The last joint of a 20 kg robot arm sits in this housing, which itself hangs on the joint before it. Every gram here loads the whole arm. Datum: joint axis, front face z = 0, x toward the previous joint.

Front: a drive unit of 110 mm diameter slides in and seats at z = 48. Twelve M4 screws on a 102 mm circle reach 6 mm beyond the seat, next to a 4 mm pin. Its 84 mm motor continues behind, and a board of 88 mm diameter lies at z = 139. A shaft seal, 110 mm outside and 5 mm wide, is pressed into the same bore from z = 2.5 and runs on the turning output.

Side: a 110 mm spigot, axis z = 64, enters 14 mm from a face at x = 77, held by twelve radial M4 screws 7.5 mm in; its barrel is 122 mm. A 4 mm pin clocks the spigot: it stands 4 mm out of it toward +y, 3 mm in from the face. Cables run from here to the board.

Rear: closed by a cap that comes off for service. Four screws hold it to the drive unit, and it presses a sponge strip 4 mm wide onto the housing's rim. Each joint peaks at 204 N·m. IP54, 120 a year.

Weight matters most, so the walls are 4.5 to 5 mm behind the seat and 6 mm at the front bore and the side socket, in A356 sand cast round a single core. That is still ample: 204 N·m twists the side barrel to less than 3 MPa, and each of its twelve screws takes 204 / (12 × 0.055) = 310 N.

Metal is thick where screws bite, and just ahead of the seat, where the body swells round a straight bore and the wall grows to over 8 mm. The seat is a ring from z = 48 to 61, narrowing to a 92 mm throat that lets the motor through; the tapping holes, 8.8 mm deep, end inside it. The body starts round at 122 mm and swells to 128 x 123, so that wires get past the motor.

At the side a countersunk socket takes the spigot, with a ledge for its O-ring. That barrel tops out at z = 125, so the rim there runs at 132. On the far side I cut the rim down to 84, which saves metal and leaves the board standing free once the cap is off.

The part in CadQuery (millimetres):

```python
"""Wrist housing."""

import math
import cadquery as cq

PITCH = {3: 0.5, 4: 0.7, 5: 0.8, 6: 1.0, 8: 1.25, 10: 1.5, 12: 1.75, 16: 2.0}
CLEARANCE = {3: 3.4, 4: 4.5, 5: 5.5, 6: 6.6, 8: 9.0, 10: 11.0, 12: 13.5}
SINK_RATIO = 2.24  # ISO 10642 head over thread
SINK_BELOW = 0.5  # countersunk heads lie this far under the skin
LEAD = 0.5  # lead-in chamfer
EDGE_BREAK = 0.3  # cut edges that a hand can meet are dressed before they are bent, welded or coated
DRILL_POINT = 0.3  # of the diameter, at 118 degrees
SEAM = 1  # gap between a housing and the port that turns against it
PILOT = 3
LEDGE_THICK = 4  # a socket's floor, on which the spigot's O-ring seals
KEY_NOTCH, ZERO_NOTCH = (4.05, 6), 2  # the notch for the side spigot's pin; and the depth of the front rim's notch: a gauge laid in that one and in the notch of the part that turns in front of it sets the joint's zero
CARRIER_PIN = (4, 16)
CARRIER_PIN_OUT = 4
PIN_PLAY = 0.1
NECK_START, BARREL_BLEND = 24, 32  # the barrel swells from here; radius between its flats and its rounds

# The joint module, size 25
barrel = 122  # housing diameter at the seam
wall = 4.5
reducer = 110  # outside of the crossed roller bearing, and the spigot of the output flange
spline_end = 21
seat = 48  # the housing's shoulder
throat = 92
throat_end = 61
ring_screw = (4, 30, 102, 12)  # thread, length, bolt circle, count
seam_screw = (4, 12, 12)  # thread, length, count
spigot = 15  # how far the output flange stands out
seam_z = -(spigot + 2 * SEAM) / 2

# The side port: a bore that takes a spigot, held by a ring of radial countersunk screws
port_z = 64
port_length = 77
depth = spigot - SEAM
screw_in = -seam_z - SEAM  # from the mouth
ledge = reducer - 8
ledge_back = port_length - depth - LEDGE_THICK

# The housing: z along the joint's axis, x along the side port
long = 128  # the section under the cap is a circle of this size with two flats
wide = barrel + 1
swell_end = 60
parting = ((6, 84), (54, 132))  # (x, z) where the cap's rim leaves its low level, and where it reaches its high one
face = 178  # the cap's outer face


def barrel_section(inset=0.0, z=0.0):
    """A circle with two flats and blended corners."""
    r, flat, blend = long / 2 - inset, wide / 2 - inset, BARREL_BLEND - inset
    y = flat - blend
    x = math.sqrt((r - blend) ** 2 - y ** 2)
    u, v = x * r / (r - blend), y * r / (r - blend)
    return (
        cq.Workplane("XY", origin=(0, 0, z))
        .moveTo(-x, flat)
        .lineTo(x, flat)
        .tangentArcPoint((u, v), relative=False)
        .tangentArcPoint((u, -v), relative=False)
        .tangentArcPoint((x, -flat), relative=False)
        .lineTo(-x, -flat)
        .tangentArcPoint((-u, -v), relative=False)
        .tangentArcPoint((-u, v), relative=False)
        .tangentArcPoint((-x, flat), relative=False)
        .close()
    )


def turned(points):
    """A shape turned about the joint's axis, from its corners (radius, z)."""
    return cq.Workplane("XZ").polyline(points).close().revolve(360, (0, 0, 0), (0, 1, 0))


def port_turned(points):
    """A shape turned about the side port's axis, from its corners (x, radius)."""
    return cq.Workplane("XY", origin=(0, 0, port_z)).polyline(points).close().revolve(360, (0, 0, 0), (1, 0, 0))


def on_rim(edge):
    """Whether an edge follows the parting."""
    (x0, z0), (x1, z1) = parting
    points = (edge.startPoint(), edge.positionAt(0.5), edge.endPoint())
    return all(abs(p.z - min(max(z0 + (p.x - x0) * (z1 - z0) / (x1 - x0), z0), z1)) < 1e-3 for p in points)


# The barrel seen from the side: round at the seam, swelling to its long size
r0, r1, top = barrel / 2, long / 2 + 0.5, face + 60
swell = (
    cq.Workplane("XZ")
    .moveTo(0, 0)
    .lineTo(r0, 0)
    .lineTo(r0, NECK_START)
    .spline([(r1, swell_end)], tangents=[(0, 1), (0, 1)], includeCurrent=True)
    .lineTo(r1, top)
    .lineTo(0, top)
    .close()
    .revolve(360, (0, 0, 0), (0, 1, 0))
)
port_skin = port_turned([(0, 0), (0, r0 - 1.5), (port_length - depth - 2, r0), (port_length, r0), (port_length, 0)])
shell = barrel_section().extrude(face).intersect(swell).union(port_skin)

# All that lies on the cap's side of the rim
above = (
    cq.Workplane("XZ")
    .polyline([(-long, parting[0][1]), *parting, (long, parting[1][1]), (long, face + 80), (-long, face + 80)])
    .close()
    .extrude(long, both=True)
)
shell = shell.cut(above)
shell = shell.edges("not |Y").filter(on_rim).fillet(EDGE_BREAK)  # the milled rim is filed before it is painted

# The side port's inside: a ledge behind the spigot, then an even wall
port_room = port_turned([
    (20, 0), (20, r0 - wall - 1.5), (ledge_back - 10, r0 - wall - 0.5),
    (ledge_back, ledge / 2), (port_length + 1, ledge / 2), (port_length + 1, 0),
])
below = cq.Workplane("XY", origin=(0, 0, -10))
port_room = port_room.cut(below.circle(barrel / 2 - 0.5).extrude(throat_end + 10))
port_room = port_room.cut(below.rect(barrel * 0.55, 2 * long).extrude(throat_end + 10))

# The cored room: reducer bore, throat, motor room, and the port, which opens behind the throat
bore = turned([
    (0, -1), (reducer / 2, -1), (reducer / 2, seat), (throat / 2, seat),
    (throat / 2, throat_end - 3), (throat / 2 + 4, throat_end + 1), (0, throat_end + 1),
])
room = barrel_section(wall, throat_end).extrude(face - throat_end).union(bore).union(port_room)
shell = shell.cut(room)

# lead-in for the seal
shell = shell.cut(turned([(0, 0), (reducer / 2 + 1, 0), (reducer / 2 - 1, 2), (0, 2)]))

# The bore of the socket with its lead-in
shell = shell.cut(port_turned([
    (port_length + 1, 0), (port_length + 1, reducer / 2 + 1 + LEAD), (port_length - LEAD, reducer / 2),
    (port_length - depth, reducer / 2), (port_length - depth, 0),
]))

# Full thread and full drill diameter for the ring screws
thread, length, bolt_circle, count = ring_screw
engaged = length - (seat - spline_end - PILOT)
for diameter, deep in ((thread - PITCH[thread], engaged + 4 * PITCH[thread]), (thread, engaged + 2 * PITCH[thread])):
    shell = shell.cut(
        cq.Workplane("XY", origin=(0, 0, seat))
        .polarArray(bolt_circle / 2, 15, 360, count)
        .circle(diameter / 2)
        .extrude(deep)
    )

# Carrier pin, midway between two ring screws
pin, pin_depth = CARRIER_PIN[0] + PIN_PLAY, CARRIER_PIN_OUT + 1
pin_hole = turned([(0, 0), (pin / 2, 0), (pin / 2, pin_depth), (0, pin_depth + DRILL_POINT * pin)])
shell = shell.cut(
    pin_hole.translate((bolt_circle / 2, 0, seat)).rotate((0, 0, 0), (0, 0, 1), 15 + 180 / count)
)

# Clearance holes and 90 degree seats through the wall of the socket
thread, _, count = seam_screw
clearance = CLEARANCE[thread] / 2
sink = SINK_RATIO * thread / 2 + SINK_BELOW + 2
outer = barrel / 2 + 2
screw_hole = (
    cq.Workplane("XY", origin=(port_length - screw_in, 0, port_z))
    .polyline([
        (0, reducer / 2 - 1), (clearance, reducer / 2 - 1), (clearance, outer - sink + clearance),
        (sink, outer), (0, outer),
    ])
    .close()
    .revolve(360, (0, 0, 0), (0, 1, 0))
)
for k in range(count):
    shell = shell.cut(screw_hole.rotate((0, 0, port_z), (1, 0, port_z), 360 * (k + 0.5) / count))

# Notches in the port's mouth and in the front rim
notch_at, notch_long = (barrel + reducer) / 4, (barrel - reducer) / 2 + 2
shell = shell.cut(
    cq.Workplane("XY", origin=(port_length, notch_at, port_z)).box(2 * KEY_NOTCH[1], notch_long, KEY_NOTCH[0])
)
shell = shell.cut(
    cq.Workplane("XY", origin=(notch_at, 0, 0)).box(notch_long, KEY_NOTCH[0], 2 * ZERO_NOTCH)
)

result = shell
```
